Battery dock for the outside of a mower's cover, on a slope of 34°. The 450 g pack slides in uphill. 12,000 a year, outdoors.

Datum: the cover's surface; x across from the dock's centre, v down the slope, w outwards, in mm.
- Pack: underside at w 16, x ±38, v −8 to 109. The dock stays beneath it.
- Pack's rail: v 34 to 101; head x ±24, w 5 to 13.2; neck x ±19 above that. Sprung latch teeth stand 2.5 out of the neck, v 47 to 55.
- Three contacts: feet screwed up against w 5 with 2.9 mm tapping screws at x −19, −5, 9, v 21. Their 0.8 mm blades stand at x −14, 0, 14 and must stay in line with the pack.
- Fixing: 3.5 mm tapping screws from below at x ±30.3, v 33 and 84.
- Banks of 30° tilt the slope to 64°.

The pack would slide out downhill: on a bank gravity pulls it with 0.45 × 9.81 × sin 64° = 4.0 N, and jolts add to that. So the latch needs firm edges. PA6-GF30 gives stiff lips that also stand the wear of sliding.

The dock is a hollow box, 72 × 107 × 16 mm, open underneath. A slot in its 2.5 mm top passes the rail's neck with 0.3 mm to spare each side, and the lips beside it hold the head by 4.7 mm. Notches take the latch teeth. The mouth flares by 3 mm a side over 10 mm, so the pack finds its way in.

Because the box is open below, the core forms the space under the lips and no slides are needed. Bosses for the fixing screws stand outside the rail. Fork ribs guide each contact blade with 0.1 mm clearance each side at their roots.

The part in FreeCAD (millimetres):

```python
"""Dock."""

import math
import FreeCAD as App
import Part
from FreeCAD import Vector

SIDES = (1, -1)
DRAFT = 1
FINE_DRAFT = 0.6
BORE_DRAFT = 0.5
PACK_W = (16, 48.5)
DOCK_HALF, DOCK_V, DOCK_H, DOCK_WALL, DOCK_DRAFT = 36, (-6, 101), PACK_W[0], 2.5, 3
RAIL_V, RAIL_NECK, RAIL_HEAD, RAIL_PLAY, RAIL_FLARE = 34, 19, 24, 0.3, (3, 10)
TOOTH_V, TOOTH = (47, 55), 2.5
DOCK_SCREWS = [(s * 30.3, v) for v in (33, 84) for s in SIDES]
BLADE_X, CONTACT_V, CONTACT_W, CONTACT_T, CONTACT_ARM = (-14, 0, 14), 21, 5, 0.8, 5  # plus, thermistor and minus
CONTACT_X = [u - CONTACT_ARM for u in BLADE_X]


def tan(degrees):
    return math.tan(math.radians(degrees))


def post(d, height, at, draft=DRAFT):
    """A drafted boss or cored hole, d across at its root; a negative height hangs down."""
    tip = d / 2 - abs(height) * tan(draft)
    return Part.makeCone(d / 2, tip, abs(height), at, Vector(0, 0, 1 if height > 0 else -1))


def prism(points, direction):
    """A closed outline, extruded."""
    return Part.Face(Part.makePolygon(points + points[:1])).extrude(direction)


def rib(a, b, root, tip, thick, draft=FINE_DRAFT):
    """A drafted rib from a to b in plan; root and tip are its heights."""
    along = Vector(*b, 0) - Vector(*a, 0)
    side = along.cross(Vector(0, 0, 1)).normalize()
    thin = thick / 2 - abs(tip - root) * tan(draft)
    section = [(root, thick / 2), (tip, thin), (tip, -thin), (root, -thick / 2)]
    return prism([Vector(*a, z) + side * w for z, w in section], along)


def nosed_plan(half, front, rear, bulge, corner, inset=0, z=0):
    """A plan with a bowed front, as packs and docks have it, drawn at height z and inset all round."""
    bow = (half ** 2 + bulge ** 2) / (2 * bulge)
    bow_y = front + bow
    x = half - corner
    y = bow_y - math.sqrt((bow - corner) ** 2 - x ** 2)
    turn = math.atan2(y - bow_y, x)
    rear_r = corner / 2.5
    rear_x, rear_y = half - rear_r, rear - rear_r
    arcs = [
        Part.ArcOfCircle(Part.Circle(Vector(u, v, z), Vector(0, 0, 1), r - inset), start, end).toShape()
        for u, v, r, start, end in (
            (0, bow_y, bow, -math.pi - turn, turn),
            (x, y, corner, turn, 0),
            (rear_x, rear_y, rear_r, 0, math.pi / 2),
            (-rear_x, rear_y, rear_r, math.pi / 2, math.pi),
            (-x, y, corner, math.pi, math.pi - turn),
        )
    ]
    nose, right, rear_right, rear_left, left = arcs

    def line(a, b):
        return Part.makeLine(a.valueAt(a.LastParameter), b.valueAt(b.FirstParameter))

    return Part.Wire([
        nose, right, line(right, rear_right), rear_right,
        line(rear_right, rear_left), rear_left, line(rear_left, left), left,
    ])


def drafted_plan(plan, height):
    """A nosed plan drawn up to height with the dock's draft."""
    return Part.makeLoft([nosed_plan(*plan), nosed_plan(*plan, height * tan(DOCK_DRAFT), height)], True, True)


ceiling = DOCK_H - DOCK_WALL
dock = drafted_plan((DOCK_HALF, *DOCK_V, 15, 17), DOCK_H)
dock = dock.cut(drafted_plan((DOCK_HALF - DOCK_WALL, DOCK_V[0] + DOCK_WALL, DOCK_V[1] - DOCK_WALL, 14.1, 14.5), ceiling))

bosses = [post(8.6, -ceiling - 1, Vector(u, v, ceiling + 1)) for u, v in DOCK_SCREWS]
bores = [post(3, ceiling, Vector(u, v, 0), BORE_DRAFT) for u, v in DOCK_SCREWS]
for u in CONTACT_X:
    at = Vector(u, CONTACT_V, CONTACT_W)
    bosses.append(post(6.5, ceiling - CONTACT_W, at, -DRAFT))
    bores.append(post(2.5, ceiling - CONTACT_W + 0.8, at, BORE_DRAFT))
# A fork keeps each contact's blade in line with the pack
for u in [u + s * (CONTACT_T / 2 + 0.9) for u in BLADE_X for s in SIDES]:
    bosses.append(rib((u, RAIL_V - 6), (u, RAIL_V - 1), ceiling + 1, CONTACT_W + 3, 1.6))
dock = dock.multiFuse(bosses).removeSplitter()
for bore in bores:
    dock = dock.cut(bore)

# The slot for the pack's rail, with a flared mouth and a notch for each latch tooth
neck = RAIL_NECK + RAIL_PLAY
notch = RAIL_NECK + TOOTH + 0.6
edge = [
    (neck, RAIL_V),
    (neck, TOOTH_V[0] - 0.5),
    (notch, TOOTH_V[0] - 0.5),
    (notch, TOOTH_V[1] + 0.4),
    (neck, TOOTH_V[1] + 0.4),
    (neck, DOCK_V[1] - RAIL_FLARE[1]),
    (neck + RAIL_FLARE[0], DOCK_V[1]),
]
outline = [Vector(u, v, ceiling) for u, v in edge] + [Vector(-u, v, ceiling) for u, v in reversed(edge)]
dock = dock.cut(prism(outline, Vector(0, 0, DOCK_WALL)))

foot = RAIL_HEAD + RAIL_FLARE[0] + 0.7
head = foot - ceiling / tan(87)
mouth = [Vector(u, DOCK_V[1] + 1, z) for u, z in ((-foot, 0), (foot, 0), (head, ceiling), (-head, ceiling))]
dock = dock.cut(prism(mouth, Vector(0, -DOCK_WALL - 3, 0)))

result = dock.removeSplitter()
Part.show(result)
```
